A robotic mower of up to 18 kg needs a cover over the back of its two drive wheels, to catch thrown grass and take the knock when it reverses into a wall at 0.4 m/s. Measure from the drive axle, 102 mm above the lawn, and the mower's centre line; heights are above the lawn. The tyres are Ø204 × 50, with their middles 201 to each side. Four bosses for 4.2 mm screws, driven from below, end at 146 high, 83.5 behind the axle and 35 and 100 to each side. The chassis flange reaches 89 behind the axle, up to 168 high. The deck's tail, from 194 high, reaches 54 behind the axle in the middle and 2 behind it at 108 to each side. The carrying handle's bar lies 57 to 88 behind the axle, its underside 221 high in front and 225 at the back; its arms reach 161 to each side at the axle, 211 high. A hand must get under the bar. It stands in sun and rain all season. We need 50,000 a year.

One sheet spans both wheels, so it needs only the four given screws and has no seam in the middle. I mould it in ASA, which keeps its colour in the sun, 3.5 mm thick for the 1.4 J knock (½ × 18 × 0.4²). Whether it survives that in the cold is to be tested.

The section is an arc about the axle, from just behind the wheels' tops to 16.5° below axle height. It clears the tyres by about 4 mm at the tightest place, the outer edge, and reaches 119 mm behind the axle. The arc stops 1.5° short of the top, so the whole sheet draws off towards the tail.

A notch in the upper edge goes back to 57 mm behind the axle. It clears the deck's tail by 3 mm, but leaves too little room for the hand: its edge is 201 high, only 20 mm under the front of the bar, and fingers need about 30 to grip it. The notch must go back to 72 mm behind the axle, where the sheet is 192 high and the bar's underside 223. The front corners are rounded to 12 mm. Four tabs, each with two gussets, reach forward under the bosses.

The model, in build123d:

```python
"""Fender. x runs from the mower's nose to its tail, with the drive axle at AXLE_X; y runs to the right from the centre line, and z up from the lawn."""

import functools
import math
from build123d import *

HULL = 3.5
DRAFT = 1.5
AXLE_X = 484
AXLE_Z = 102
FENDER_ROWS = [(0, 603, 215), (110, 602, 215), (170, 599, 214), (205, 596, 213.5), (227, 593, 213)]
FENDER_NOTCH, FENDER_CORNER = [(470, 172), (499, 165), (534, 118), (541, 90)], 12
FENDER_TABS, FENDER_TAB_Z = [(567.5, 35), (567.5, 100)], 146


def polar(radius, angle):
    return radius * math.cos(math.radians(angle)), radius * math.sin(math.radians(angle))


def paired(spots):
    """Each place on the left and on the right."""
    return [(s[0], side * s[1], *s[2:]) for s in spots for side in (-1, 1)]


def lean(height, angle=DRAFT):
    return height * math.tan(math.radians(angle))


def turned(profile, at=(0, 0), blend=0):
    """A solid of revolution about an upright axis, from (radius, z) corners."""
    face = Face(Wire.make_polygon([(r, 0, z) for r, z in profile]))
    if blend:
        face = face.fillet_2d(blend, [v for v in face.vertices() if v.X > 1e-6])
    return Solid.revolve(face, 360, Axis.Z).translate((*at, 0))


def post(at, root, tip, d, draft=0.75):
    """An upright round post, d across at its tip and wider at its root."""
    return turned([(0, root), (d / 2 + lean(abs(tip - root), draft), root), (d / 2, tip), (0, tip)], at[:2])


def bore(at, z0, z1, d):
    return Solid.make_cylinder(d / 2, abs(z1 - z0), Plane((at[0], at[1], min(z0, z1))))


def oblong(plane, length, width, radius):
    face = Face.make_rect(length, width)
    return (face.fillet_2d(radius, face.vertices()) if radius else face).moved(plane.location)


def pad(at, root, tip, length, width, radius, draft=DRAFT, plane=Plane.XY, turn=0):
    """A block with round corners, of the given size at its tip and drafted towards its root."""
    grow, x, y = lean(abs(tip - root), draft), length / 2 - radius, width / 2 - radius
    faces, ends = [], ((root, radius + grow), (tip, radius))
    for k, (i, j) in enumerate(((1, 1), (-1, 1), (-1, -1), (1, -1))):
        out, on = Vector(*polar(1, 90 * k)), Vector(*polar(1, 90 * k + 90))
        here, ahead = Vector(i * x, j * y), Vector(-j * x, i * y)
        if radius:
            faces.append(Face.revolve(Edge.make_line(*(here + out * r + Vector(0, 0, z) for z, r in ends)), 90, Axis(here, (0, 0, 1))))
        side = [[c + (on + out * (way * (not radius))) * r + Vector(0, 0, z) for c, way in ((here, 1), (ahead, -1))] for z, r in ends]
        faces.append(Face(Wire.make_polygon(side[0] + side[1][::-1])))
    faces += [oblong(Plane.XY.offset(z), 2 * (x + r), 2 * (y + r), r if radius else 0) for z, r in ends]
    return Solid(Shell(faces)).moved(plane.location * Location((at[0], at[1]), turn))


def trimmed(feature, plane):
    return feature.split(plane, Keep.BOTTOM)


def facing(x):
    """An upright workplane at x that faces the tail; on it, x and y are the mower's y and z."""
    return Plane.YZ.offset(x)


def fender_band(outer, inner):
    """The fender's sheet between two depths under its surface, from the wheels' tops round to its foot."""
    sections = []
    for y, tail, top in [(-y, tail, top) for y, tail, top in FENDER_ROWS[:0:-1]] + FENDER_ROWS:
        arcs = [[Vector(AXLE_X + (tail - AXLE_X - d) * math.cos(math.radians(a)), y, AXLE_Z + (top - AXLE_Z - d) * math.sin(math.radians(a))) for a in (-16.5, 10, 36, 62, 88.5)] for d in (outer, inner)]
        sections.append(Wire([Edge.make_spline(arcs[0]), Edge.make_line(arcs[0][-1], arcs[1][-1]), Edge.make_spline(arcs[1][::-1]), Edge.make_line(arcs[1][0], arcs[0][0])]))
    return Solid.make_loft(sections)


def fender_notch():
    """Room for the handle and the deck's tail."""
    plan = Face(Wire.make_polygon([(x, y, 185) for x, y in FENDER_NOTCH] + [(x, -y, 185) for x, y in FENDER_NOTCH[::-1]]))
    return Solid.extrude(plan.fillet_2d(20, [v for v in plan.vertices() if v.X > 480]), (0, 0, 60))


def fender_corners():
    """What rounds the two front corners."""
    edge = FENDER_ROWS[-1][0] + 0.1
    return [pad((AXLE_X, side * edge), 195, 225, 2 * FENDER_CORNER + 6, 2 * FENDER_CORNER, 0, 0) - bore((AXLE_X + FENDER_CORNER + 2.5, side * (edge - FENDER_CORNER + 0.3)), 190, 230, 2 * FENDER_CORNER) for side in (-1, 1)]


def fender_pins():
    return [post(at, 20, FENDER_TAB_Z + 1, 4.7, 0.6) for at in paired(FENDER_TABS)]


@functools.cache
def fender_blank():
    band = fender_band(0, HULL)
    with BuildPart() as fender:
        add(band)
        for x, y in paired(FENDER_TABS):  # tabs with gussets
            point, normal = max(band.find_intersection_points(Axis((0, y, FENDER_TAB_Z - 7), (1, 0, 0))), key=lambda hit: hit[0].X)
            inside = Plane(point - normal * math.copysign(1.7, normal.X), z_dir=normal * math.copysign(1, normal.X))
            tab = pad((y, FENDER_TAB_Z - 1.5), 605, x - 6, 19, 2.88, 0, 0.55, facing(0))
            gussets = [pad((y + side * 8, FENDER_TAB_Z - 8), 605, x - 4, 1.6, 11, 0, 0.7, facing(0)) for side in (-1, 1)]
            add(trimmed(tab.fuse(*gussets).clean().solid(), inside))
    return fender.part


with BuildPart() as fender:
    add(fender_blank())
    add([fender_notch(), *fender_corners(), *fender_pins()], mode=Mode.SUBTRACT)

result = fender.part
```
